The back of a free-standing rack for 15 laboratory plates, by which the rack is also carried. Datum: lower edge z = 0, middle y = 0, front face x = 0, mm.
- Foot block, 107 wide at the back, against the front face: M5 threads at y = ±35, z = 9.5.
- Fifteen shelves on the front face, M3 screws at y = ±44; the first pair at z = 63.5, then every 34.5.
- Roof on the front face: three M3 at y = −16, 0 and 16, z = 580.
- Load: 15 plates of 250 g, their centres 68 in front of the front face. The top shelf may lean 1 mm at most.
- Carried by one gloved hand from above, about 6 kg loaded.
- Neighbouring racks leave 160 of width.
- Laboratory bench, wiped with alcohol.
- 320 a year.

Thirty-three threads and a stiff back in one flat piece: I cut it from 12.7 mm 6061-T6 plate on a router and anodise it. It is 107 mm wide, like the foot, widens to 150 mm at its head, and is 671 mm high.

The plates weigh 37 N and hang 74 mm in front of the plate's middle, a moment of 2.7 N m at the foot. A window 76 mm wide takes out about 1.4 kg and leaves two legs of 15.5 × 12.7 mm. With their rounded edges taken off, they lean M·L²/(3·E·I) = 2,740 × 515² / (3 × 69,000 × 5,040) = 0.70 mm over 515 mm, within the limit.

The shelf threads run down the legs and are 7 mm deep, so the rear face stays closed. The foot's M5 screws are countersunk from behind.

Above the roof is a handle opening, 69 mm high and 120 mm wide, with 104 mm straight under its bar. Its edges and the outline's are rounded by 3 mm. A large gloved hand is about 100 mm across the knuckles: an opening of 80 mm, in a head as narrow as the foot, is 20 mm short of that and takes only three fingers. So the plate widens to 150 mm around the opening, which leaves 10 mm of the 160 mm between the neighbours. The bar is 12.7 mm thick and 10 mm high; 6 kg at its middle bend it with 59 × 120 / 4 = 1,770 N mm, a stress of about 10 N/mm², which is little for 6061-T6.

The part in CadQuery (millimetres):

```python
"""Hotel frame: the rack's back. Here its lower edge lies at z = 9.53 and its front face at x = 68; the rear face looks along +x."""

import cadquery as cq

PITCH = {2: 0.4, 2.5: 0.45, 3: 0.5, 4: 0.7, 5: 0.8, 6: 1, 12: 1}
CLEAR = {2: 2.4, 2.5: 2.9, 3: 3.4, 4: 4.5, 5: 5.5, 6: 6.6}


def grid(x, y, dx, dy):
    """The corners of a rectangle about (x, y); two points where one side is 0."""
    return sorted({(x + i * dx / 2, y + j * dy / 2) for i in (-1, 1) for j in (-1, 1)})


DOCK_T = 9.53
HOTEL_W, HOTEL_TOP, FRAME_X, FRAME_T, FRAME_EDGE = 107, 681, 68, 12.7, 3
FRAME_HEAD_W = 150  # room for a handle that takes a whole gloved hand
SHELVES = 15
SHELF_Z = 55
SHELF_PITCH = 34.5
ROOF_Z = SHELF_Z + SHELVES * SHELF_PITCH
SHELF_HOLES, ROOF_HOLES = grid(0, 18, 88, 0), [(16 * k, 17) for k in (-1, 0, 1)]
FOOT_T = 19.05
FOOT_SCREWS = grid(0, DOCK_T + FOOT_T / 2, 70, 0)


def shifted(points, x, y=0):
    return [(a + x, b + y) for a, b in points]


def tapped(part, plane, points, d, depth):
    """A blind thread, with the tap drill's run-out under it."""
    places = cq.Workplane(plane).pushPoints(points)
    thread = places.circle(d / 2).extrude(depth)
    drill = places.circle((d - PITCH[d]) / 2).extrude(depth + 2 * PITCH[d])
    return part.cut(thread).cut(drill)


def countersunk(part, plane, points, d):
    """For an ISO 10642 head."""
    return part.copyWorkplane(cq.Workplane(plane)).pushPoints(points).cskHole(CLEAR[d], 2.24 * d, 90)


SHELF_HEIGHTS = [SHELF_Z + SHELF_PITCH * k for k in range(SHELVES)]
FRAME_HOLES = [(y, z + level) for level in SHELF_HEIGHTS for y, z in SHELF_HOLES] + shifted(ROOF_HOLES, 0, ROOF_Z)
FOOT_TOP = DOCK_T + FOOT_T

# sketches of (y, z), drawn out along x
FRONT = cq.Plane.named("YZ", origin=(FRAME_X, 0, 0))
REAR = cq.Plane.named("YZ", origin=(FRAME_X + FRAME_T, 0, 0))


def oblong(y, z, radius):
    return (
        cq.Workplane(FRONT)
        .center(sum(y) / 2, sum(z) / 2)
        .rect(y[1] - y[0], z[1] - z[0])
        .extrude(FRAME_T)
        .edges("|X")
        .fillet(radius)
    )


half, head = HOTEL_W / 2, FRAME_HEAD_W / 2

# Its outline and its handle, whose edges are rounded.
frame = (
    cq.Workplane(FRONT)
    .polyline([(-half, DOCK_T), (half, DOCK_T), (half, 570), (head, 592), (head, HOTEL_TOP),
               (-head, HOTEL_TOP), (-head, 592), (-half, 570)])
    .close()
    .extrude(FRAME_T)
    .edges("|X and (not <Z)")
    .fillet(20)
    .edges("|X and <Z")
    .fillet(4)
    .cut(oblong((-60, 60), (602, 671), 8))
    .faces("<X or >X")
    .edges()
    .fillet(FRAME_EDGE)
)

frame = frame.cut(oblong((-38, 38), (FOOT_TOP + 12, ROOF_Z - 8), 10))
frame = tapped(frame, FRONT, FRAME_HOLES, 3, 7)
frame = countersunk(frame, REAR, FOOT_SCREWS, 5)

result = frame
```
